Under a drone's hub, a landing gear tube of 16 mm lies in an open channel. Something must close the channel, keep the tube pressed home without rattle, and let the gear come off for repair.

- Datum: the centre of the hub's flat saddle face, 120 mm along the tube by 38 mm across.
- The tube's underside lies 2.3 mm inside that face.
- Two rubber pads, 18 × 14 × 3 mm, sit under the tube 50 mm either side of the centre and must be squeezed to 2.3 mm.
- M4 threads in the saddle, on a rectangle of 100 × 28 mm.
- The clamp holds half the gear, 0.4 kg, in flight. In a level landing the forces go into the channel's roof. When one skid touches first, its leg pushes up with as much as 300 N, 360 mm from the centre; the tube then tips on the channel's roof 60 mm out and presses on the far pad with 300 × 300 / 110 = 820 N.
- A payload may reach to 20 mm below the face.
- Rain and dirt. 120 are needed each year.

A flat plate is enough, because the pads' thickness and the face's position already set the squeeze: the plate is screwed down hard on the saddle and the rubber gives 0.7 mm. No bend or step has to be held to size.

It is laser cut from 2.5 mm aluminium 6061-T6, tumbled and anodised. The outline follows the saddle, 120 × 38 mm with 5 mm corners. Four 4.5 mm holes take the screws, close beside the pads, so the plate hardly bends between them. A landing on one skid is the hardest case: 820 N midway between two screws 28 mm apart bend the 22 mm of full plate there with 5740 N mm, or 250 MPa, and the alloy yields at 276 MPa. The pad spreads the load, so the true stress is lower. Each of the two screws takes 410 N.

The middle carries nothing, so two windows of 34 × 24 mm lighten it. They leave 7 mm rails along the edges and an 8 mm bridge between them. With button-head screws the clamp hangs less than 5 mm below the saddle, well clear of the payload.

The model, in FreeCAD:

```python
"""Hoop clamp. z = 0 is its underside; the saddle's face, the datum, is at z = 2.5."""

import FreeCAD as App
import Part
from FreeCAD import Vector

CLEAR = {3: 3.4, 4: 4.5}  # clearance holes
SADDLE_L, SADDLE_W, SADDLE_SCREWS = 120, 38, (100, 28)
HOOP_CLAMP_T = 2.5


def corners(x, y):
    return [(x, y), (-x, y), (-x, -y), (x, -y)]


def rounded_plate(length, width, radius, x=0):
    """A plate HOOP_CLAMP_T thick, centred on (x, 0), with its upright edges rounded."""
    box = Part.makeBox(length, width, HOOP_CLAMP_T, Vector(x - length / 2, -width / 2, 0))
    upright = [e for e in box.Edges if e.BoundBox.ZLength > HOOP_CLAMP_T / 2]
    return box.makeFillet(radius, upright)


CLAMP_SCREWS = corners(SADDLE_SCREWS[0] / 2, SADDLE_SCREWS[1] / 2)

clamp = rounded_plate(SADDLE_L, SADDLE_W, 5)
holes = [Part.makeCylinder(CLEAR[4] / 2, HOOP_CLAMP_T, Vector(x, y, 0)) for x, y in CLAMP_SCREWS]
windows = [
    rounded_plate(SADDLE_W - 4, SADDLE_W - 14, 5, x)
    for x in (-(SADDLE_W + 4) / 2, (SADDLE_W + 4) / 2)
]
clamp = clamp.cut(holes + windows)

result = clamp
Part.show(result)
```
